- Keeps the heat of a 100 °C oven from the circuit boards over it. Two identical pieces lie one on the other; 6,000 a year.
- Datum: top of the insulation ring round the oven, on the axis. The oven's lid, 54 mm across, ends 0.5 below it.
- An aluminium deck lies 9 above the datum, in a can about 70.4 mm across inside. It should press lightly on the stack.
- Three bare signal wires, 0.5 mm thick, rise at (-3, 0), (3, 0) and (0, 17). They shift a little as the oven grows, and nothing may touch them.
- A grommet, 10 mm across, hangs under the deck at (0, -28.5). The heater's wires come up to it through a channel in the rear of the ring's bore and are already in place when these pieces go on.

Flat, soft and needed in thousands: this is a die-cut pad of silicone foam, which bears the oven's 100 °C with room to spare.

Each pad is 5 mm thick. Two make 10 mm in a 9 mm space, so the deck squeezes the stack by 1 mm and closes the joints. With foam at 0.06 W/mK, the loss over the lid is 0.06 × 0.00229 / 0.0095 × 85 = 1.2 W.

The diameter is 69.6 mm, an easy fit in the can. One slot, 5 mm wide and 11 mm long, takes both middle wires, since two separate 5 mm holes only 6 mm apart would leave a 1 mm web that tears. The third wire has its own 5 mm hole. Every wire has over 2 mm of air round it.

At the rear an 11 mm notch clears the grommet. It is open to the edge, so the pad drops in past the heater's wires without threading them.

The model, in CadQuery:

```python
"""Top insulation."""

import cadquery as cq

WIRE_Y = -28.5
LEAD_WAY = 5
LEADS = [(-3, 0), (0, 17), (3, 0)]  # middle electrode, diaphragm, reference ring
LAG_TOP_D = 69.6
LAG_TOP_T = 5
LAG_NOTCH = 11

notch = (
    cq.Workplane("XY")
    .center(0, -LAG_TOP_D / 2)
    .slot2D(2 * (WIRE_Y + LAG_TOP_D / 2) + LAG_NOTCH, LAG_NOTCH, 90)
    .extrude(LAG_TOP_T)
)

lead_slot = (
    cq.Workplane("XY")
    .slot2D(LEADS[2][0] - LEADS[0][0] + LEAD_WAY, LEAD_WAY)
    .extrude(LAG_TOP_T)
)

pad = (
    cq.Workplane("XY")
    .circle(LAG_TOP_D / 2)
    .pushPoints([LEADS[1]])
    .circle(LEAD_WAY / 2)
    .extrude(LAG_TOP_T)
    .cut(notch)
    .cut(lead_slot)
)

result = pad
```
